Where a robot track ends at an aisle, an upright part has to close it off and hold a folded fabric cover behind it. Datum: the top surface of the track's end plate, on the centreline. That plate is 304 mm wide and 20 thick, with three M6 threads in its end face at x = -100, 0 and +100, 10 below the datum.

The cover is 372 wide and reaches 114 above the datum. Its steel frame is held to your part by two M8 bolts at x = ±130, 67 above the datum.

People walk past and may lean on the top edge with 300 N, from either side. Clothing must not catch on it. Coolant mist and floor washing. 120 a year, and nothing beyond it limits the room.

It is a flat shield, so I cut it from one S235 plate: 372 wide like the cover, from the end plate's underside to 117 above its top, which hides the cover's upper edge by 3 mm. The top corners are cut off by 9.

A push at the top bends the plate about its screw row, 127 mm below: 300 × 127 / (352 × 6² / 6) = 18 MPa with 6 mm thickness. Thinner sheet would need a folded rim to feel solid. The M6 screws see more, since they have only 10 mm of lever to the end plate's lower edge: 300 × 137 / 10 / 3 = 1.4 kN each, which they can take.

The holes are 6.6 for the M6 screws and 9 for the M8 bolts. The outline is chamfered by 0.4 on both faces, for passing clothes and so that the powder coat covers the edge.

The model, in build123d:

```python
"""End wall, drawn lying down: y is the height over the floor, with the end plate's top surface at y = 260, and z runs through the thickness."""

from collections import namedtuple
from build123d import *

UP = (0, 0, 1)
DOWN = (0, 0, -1)
RIGHT = (1, 0, 0)
FAR = (0, 1, 0)
STANDING = (Align.CENTER, Align.CENTER, Align.MIN)
CLEAR = {3: 3.4, 4: 4.5, 5: 5.5, 6: 6.6, 8: 9, 10: 11, 12: 13.5, 16: 18}
EDGE_BREAK = 0.4  # open edges of castings, weldments and sheet that are neither chamfered nor tumbled are dressed as much by hand before coating
TUBE = 200
TUBE_Z = 40
TOP_W = 304
TOP_T = 20
TOP_Z = TUBE_Z + TUBE
BEAM_TOP = TOP_Z + TOP_T
PARK_L = 1010
END_T = 6
COVER_HALF = 186
COVER_TOP = 377
FRAME_ARCH = (115, 321)
RODS = [(-130, 330), (130, 330)]
GUARD_GAP = 3  # the folded cover and its bolts sit this much lower than COVER_TOP and RODS say


def facing(point, z_dir, x_dir=None):
    """A place at a point with its z axis along a direction."""
    return Plane(point, x_dir or (FAR if z_dir[0] else RIGHT), z_dir).location


def shape(points):
    """A face through corners (x, y) or (x, y, radius)."""
    face = Face(Wire.make_polygon([p[:2] for p in points]))
    for p in points:
        if p[2:] and p[2]:
            face = face.fillet_2d(p[2], [face.vertices().sort_by_distance((*p[:2], 0))[0]])
    return face


def along_z(face, z0, z1, mode=Mode.ADD):
    extrude(Plane.XY.offset(z0) * face, z1 - z0, dir=UP, mode=mode)


def rounds(d, length, points, way=UP, mode=Mode.ADD):
    """Cylinders that start at points and run along a direction."""
    with Locations([facing(p, way) for p in points]):
        Cylinder(d / 2, length, align=STANDING, mode=mode)


def break_edges(plate):
    """Chamfers round the faces of a plate's top and underside."""
    levels = plate.faces().filter_by(Plane.XY).group_by(Axis.Z)
    chamfer([edge for face in levels[0] + levels[-1] for edge in face.outer_wire().edges()], EDGE_BREAK)


Holes = namedtuple("Holes", "kind d depth points way blind fine", defaults=(DOWN, False, 0))
PARKING_HOLES = {"end wall": Holes("tap", 6, 14, [(x, -PARK_L, TOP_T / 2) for x in (-100, 0, 100)], FAR, True),
                 "clamping holes": Holes("drill", CLEAR[6], TOP_T, [(0, y, TOP_T) for y in (-900, -480)])}  # under the parked bellows


def frame_outline(top, arch=None):
    """A full plate with its top corners cut off or, with an arch, an upturned U."""
    half = [(COVER_HALF, TOP_Z), (COVER_HALF, top - 9), (COVER_HALF - 9, top)]
    if arch:
        half = [(FRAME_ARCH[0], arch), (FRAME_ARCH[0], BEAM_TOP + GUARD_GAP), (TOP_W / 2 + GUARD_GAP, BEAM_TOP + GUARD_GAP), (TOP_W / 2 + GUARD_GAP, TOP_Z)] + half
    return shape(half + [(-x, z) for x, z in half[::-1]])


def pierced(d, points, thickness):
    rounds(d, thickness, [(x, y, 0) for x, y in points], UP, Mode.SUBTRACT)


END_WALL_HOLES = {6: [(x, TOP_Z + z) for x, _, z in PARKING_HOLES["end wall"].points], 8: [(x, z - GUARD_GAP) for x, z in RODS]}

with BuildPart() as wall:
    along_z(frame_outline(COVER_TOP), 0, END_T)
    break_edges(wall)
    for m, points in END_WALL_HOLES.items():
        pierced(CLEAR[m], points, END_T)

result = wall.part
```
